Each of a wheelchair's two drive motors has a brake and an encoder on its rear end, and four covers a year must shield them from dust and splashes. Measured from the motor's rear face, the motor offers a spigot 75 mm in diameter and 3 mm long in front of that face; the brake is 72 mm in diameter and 32 mm long, with M4 threads in its rear at 30 mm left and right of the axis, and the encoder is 42 mm in diameter and ends at 46 mm. A release lever, 10 mm wide at its pivot 14 mm back and 36 mm above the axis, points up and swings 15 degrees forward; a switch 20 mm long, with screws 20 mm apart across the axis, must sit behind it at 30 mm back and 45 mm up. All leads leave by one 16 mm grommet, and a caster's sweep leaves a radius of 50 mm and a length of 65 mm.

The lever, the switch and the leads all need openings or seats in one small cup, and only four are made a year. Laser-sintered PA12 forms them without tooling.

The cup is 80 mm outside and 75.6 mm inside, which leaves 0.3 mm of play round the motor's spigot. Its rim overlaps that spigot by 2.5 mm and centres the cover. It ends 56 mm behind the motor, so leads have room to turn behind the encoder.

Two posts of 10 mm reach from the end wall to the brake's rear face, so the M4 screws clamp solid columns and can't dish the 2.5 mm end. They pass the encoder with 4 mm to spare.

The lever's slot is 12 mm wide and open to the rim, so the cover slides on with the lever in place. But the slot faces up, and left open it has a hole of 12 x 9 mm ahead of the lever's pivot that lets dust and splashes in to the brake. So a flap of 1 mm rubber, 24 x 22 mm, is glued to the cover over the slot, 6 mm on each side, with its rear edge against the switch's pad. The lever's pivot stands 1 mm above the cover and would prop a plain flap open, so the flap has a window of 10 x 6 mm round the pivot, and a slit 13 mm long from its front edge to the window, which lets the lever in as the cover slides on. A flat pad of 30 x 20 mm on top carries the switch at its height, with 2.3 mm pilot holes for thread-forming screws. The grommet's hole is in the end wall, above the axis.

CAD program (CadQuery, mm):

```python
"""Brake cover. Slips over the motor's rear spigot; the release lever leaves by its slot, and the leads by its end.

z runs back from the motor's rear face, on the motor's axis, and y points up.
"""

import cadquery as cq

CLEAR = {3: 3.4, 4: 4.5, 5: 5.5, 6: 6.6, 8: 9}

MOTOR_D = 80
BRAKE_L = 32
BRAKE_COVER_L = 56
BRAKE_COVER_SCREWS = [(30, 0), (-30, 0)]
LEVER_AT = (0, 36, 14)
RELEASE_SWITCH, SWITCH_AT, SWITCH_SCREWS, BRAKE_PORT = (12, 20, 11), (0, 45, 30), ((-10, 0), (10, 0)), (0, 24, BRAKE_COVER_L)
BOX_WALL = 2.5

SWITCH_PAD = cq.Workplane("XZ", origin=SWITCH_AT)
PLASTIC_PILOT = 2.3
PORT_D = 16

inside = BRAKE_COVER_L - BOX_WALL
cavity = (
    cq.Workplane("XY", origin=(0, 0, -2.5))
    .circle(75.6 / 2)
    .extrude(inside + 2.5)
    .edges(">Z")
    .fillet(3)
)
screws = cq.Workplane("XY", origin=(0, 0, BRAKE_L)).pushPoints(BRAKE_COVER_SCREWS)

cover = (
    cq.Workplane("XY", origin=(0, 0, -2.5))
    .circle(MOTOR_D / 2)
    .extrude(BRAKE_COVER_L + 2.5)
    .edges(">Z")
    .fillet(5)
    .union(SWITCH_PAD.rect(30, RELEASE_SWITCH[1]).extrude(12))
    .cut(SWITCH_PAD.pushPoints(SWITCH_SCREWS).circle(PLASTIC_PILOT / 2).extrude(12))
    .cut(cavity)
    .union(screws.circle(5).extrude(BRAKE_COVER_L - BRAKE_L - 1))
    .cut(screws.circle(CLEAR[4] / 2).extrude(BRAKE_COVER_L, both=True))
)

# the lever's slot; a slit rubber flap is glued over it
cover = cover.cut(
    cq.Workplane("XY", origin=(0, MOTOR_D / 2, -3)).rect(12, 12).extrude(LEVER_AT[2] + 9)
)
cover = cover.cut(cq.Workplane("XY", origin=BRAKE_PORT).circle(PORT_D / 2).extrude(-BOX_WALL))

result = cover
```
